- Keeps a bevel gear at its right distance from the middle of a robot's hip, and takes the gear's inward push while it turns.
- The gear's front face is 11 mm from the middle; the fixed aluminium face it must run against is 6 mm from the middle and 21 mm wide.
- The gear's bore is 17.98 mm. A needle bearing begins 2.2 mm inside it.
- A fixed 12 mm axle passes through.
- Allow 2 kN of thrust, at about 17°/s, back and forth.
- Lubrication: grease, with some dust.
- The distance sets the tooth mesh, so it must be adjustable when the leg is built.
- Twelve a year.

Hardened steel turning against aluminium would score it, so a bronze ring goes between them. Phosphor bronze bar, turned, suits slow motion under grease.

The collar fills the 5 mm gap with a flange 24 mm across. With its chamfers and the narrower face opposite, about 265 mm² bears, so 2 kN gives some 8 MPa.

It has to turn with the gear, so that it slides on the flat face and not on the gear. A lip 18.02 mm across is pressed 2 mm into the gear's bore, with 0.04 mm interference, and stops 0.2 mm short of the needle bearing. The 12.2 mm bore keeps clear of the axle.

To set the mesh, the fitter faces the flange to length on the side away from the lip. The flange is therefore made 5.3 mm long: at 5 mm it would just fill the gap, so facing could only bring the gear nearer the middle, never set it farther out. The spare 0.3 mm lets the gear stand up to that much farther out; the flange's edges are broken again after facing.

CAD program (build123d, mm):

```python
"""Thrust collar. z = 0 is the gear's front face, 11 mm from the middle of the hip; +z points toward the middle, and the lip lies below z = 0."""

from math import hypot, radians, tan
from build123d import *

LEAD_IN = 0.5
TIGHT = 0.02
BEARINGS = {"6002": (15, 32, 9), "6901": (12, 24, 6), "6905": (25, 42, 9), "16006": (30, 55, 9), "7200": (10, 30, 9),
            "30202": (15, 35, 11.75), "HK1210": (12, 16, 10), "HK1212": (12, 18, 12)}  # bore, outside, width
CLEARANCE = {3: 3.4, 4: 4.5, 5: 5.5, 6: 6.6, 8: 9}
SUNK = 2.24  # ISO 10642 head over the thread's diameter
TONGUE_W = 12
STUB_D = 12
WHEEL_FRONT = 11
COLLAR_D, COLLAR_LIP = 24, 2  # flange's diameter and lip's length; the tongue is the fixed aluminium that the flange runs against
COLLAR_SPARE = 0.3  # on the flange's length, which is faced to set the mesh
POINT = tan(radians(20)) / 2  # height of a 140 degree drill point over its diameter


def pilot_of(row):
    """Diameter and full depth of the drill that goes first."""
    if row.kind == "tapped":
        return round(row.d - row.pitch, 2), row.depth + 2 * row.pitch * row.blind
    if row.kind == "reamed":
        return round(row.d - 0.2, 1), row.depth + 0.6 * row.blind
    return row.d, row.depth


def mouth_of(row):
    """Diameter of the 90 degree chamfer or countersink, if there is one."""
    if isinstance(row.head, (int, float)):
        return row.head
    if row.head == "sunk":
        return SUNK * next(d for d in CLEARANCE if CLEARANCE[d] == row.d)
    return row.d + 2 * LEAD_IN if row.kind in ("bored", "reamed", "lead-in") and row.head != "plain" else None


def cut_holes(table):
    """Cuts a table of holes from the part that is being built."""
    for row in table:
        r, (pilot, deep), mouth = row.d / 2, pilot_of(row), mouth_of(row)
        if mouth:
            side = [(mouth / 2, 0), (r, r - mouth / 2)]
        elif isinstance(row.head, tuple):
            side = [(row.head[0] / 2, 0), (row.head[0] / 2, -row.head[1]), (r, -row.head[1])]
        else:
            side = [(r, 0)]
        side.append((r, -row.depth))
        if deep > row.depth:
            side += [(pilot / 2, -row.depth), (pilot / 2, -deep)]
        outline = [(0, 0), *side, (0, -deep - POINT * pilot * row.blind)]
        cutter = Solid.revolve(Face(Wire.make_polygon([(x, 0, z) for x, z in outline])), 360, Axis.Z)
        with Locations(*row.places):
            add(cutter, mode=Mode.SUBTRACT)


def broken(profile):
    """The corners of a turned profile (r, z); a third number chamfers that corner."""
    points = []
    for i, (r, z, *size) in enumerate(profile):
        for near in (profile[i - 1], profile[(i + 1) % len(profile)]) if size else ():
            share = size[0] / hypot(near[0] - r, near[1] - z)
            points.append((r + (near[0] - r) * share, z + (near[1] - z) * share))
        points += [] if size else [(r, z)]
    return points


def half_section(profile):
    return Face(Wire.make_polygon([(r, 0, z) for r, z in broken(profile)]))


SEAT_R = (BEARINGS["HK1212"][1] - TIGHT) / 2  # a side gear's bore, ground to N6
COLLAR_BORE, COLLAR_L = STUB_D / 2 + 0.1, WHEEL_FRONT - TONGUE_W / 2 + COLLAR_SPARE  # it bears on z = 0, and its lip is pressed into that bore
THRUST_COLLAR = [(COLLAR_BORE, -COLLAR_LIP), (SEAT_R + TIGHT, -COLLAR_LIP, 0.3), (SEAT_R + TIGHT, 0), (COLLAR_D / 2, 0), (COLLAR_D / 2, COLLAR_L, LEAD_IN), (COLLAR_BORE, COLLAR_L, 0.3)]
profile = THRUST_COLLAR
holes = ()

with BuildPart() as piece:
    revolve(half_section(profile), Axis.Z)
    cut_holes(holes)

result = piece.part
```
